Four wheels carry a launcher's carriage along two aluminium rails at up to 18 m/s, and each front one takes about 600 N for a few hundredths of a second when the carriage is braked. The axle's centre runs 15 mm above the rail's flat top, which is 35 mm wide with a slot 8.4 mm wide along its middle, between lips 2.1 mm thick with 0.8 mm chamfers; the wheel also has to steer the carriage by that slot. It turns on two 688 bearings (8 × 16 × 5 mm) whose outer faces are 24 mm apart, with a 10 mm axle shoulder between them, outdoors and without grease on the rail; 160 are needed a year.

Acetal is the choice because the wheel rubs as well as rolls: it slides dry on aluminium without scoring it. It also turns cleanly from a slug, one half in each set-up.

The tread is 30 mm in diameter and 24 mm wide. A rib in the middle, 35 mm in diameter and 7.8 mm wide, runs in the rail's slot with 0.3 mm of play a side. It reaches 2.5 mm down, past the lip's chamfer, so it is guided by 1.2 mm of the lip's straight edge.

On both sides of the slot about 13 mm of tread bears in all. At 600 N that is 46 N/mm, and a contact pressure of roughly 55 MPa, which acetal stands for so short a time.

The bearing seats are bored 0.04 mm under size. Acetal gives more than metal, so it needs the tighter press. The 13 mm bore between them leaves shoulders for the outer rings and clears the axle's collar. At 18 m/s the wheel turns at about 11,500 rpm, so it is symmetrical and turned all over.

The model, in build123d:

```python
"""Wheel."""

import math
from build123d import *

WHEEL_D, WHEEL_WIDTH, WHEEL_RIB, WHEEL_RIB_D, WHEEL_BORE = 30, 24, 7.8, 35, 13
WHEEL_BEARING = (8, 16, 5)  # 688


def outline(corners, radius=0, holes=(), windows=(), plane=Plane.XY):
    """A polygon with round corners (x, y, and its own radius if it has one), less holes (x, y, d) and windows (corners, radius)."""
    radii = {tuple(c[:2]): c[2] if len(c) > 2 else radius for c in corners}
    with BuildSketch(plane) as sketch:
        Polygon(*radii, align=None)
        for r in sorted(set(radii.values()) - {0}):
            fillet([v for v in sketch.vertices() if any(q == r and math.dist((v.X, v.Y), c) < 1e-4 for c, q in radii.items())], r)
        for window in windows:
            add(outline(*window), mode=Mode.SUBTRACT)
        for x, y, d in holes:
            with Locations((x, y)):
                Circle(d / 2, mode=Mode.SUBTRACT)
    return sketch.sketch


def turned(corners):
    """Revolves a half section of (radius, z) about z."""
    revolve(outline(corners, plane=Plane.XZ), Axis.Z)


WHEEL_SEAT = WHEEL_BEARING[1] - 0.04  # acetal gives more than metal

r, w, rib, seat, deep = WHEEL_D / 2, WHEEL_WIDTH / 2, WHEEL_RIB / 2, WHEEL_SEAT, WHEEL_BEARING[2]
half = [(WHEEL_BORE / 2, w - deep), (seat / 2, w - deep), (seat / 2, w - 0.3), (seat / 2 + 0.3, w), (r - 0.5, w), (r, w - 0.5), (r, rib), (WHEEL_RIB_D / 2 - 0.5, rib), (WHEEL_RIB_D / 2, rib - 0.5)]
with BuildPart() as wheel:
    turned([*half, *((r, -z) for r, z in half[::-1])])

result = wheel.part
```
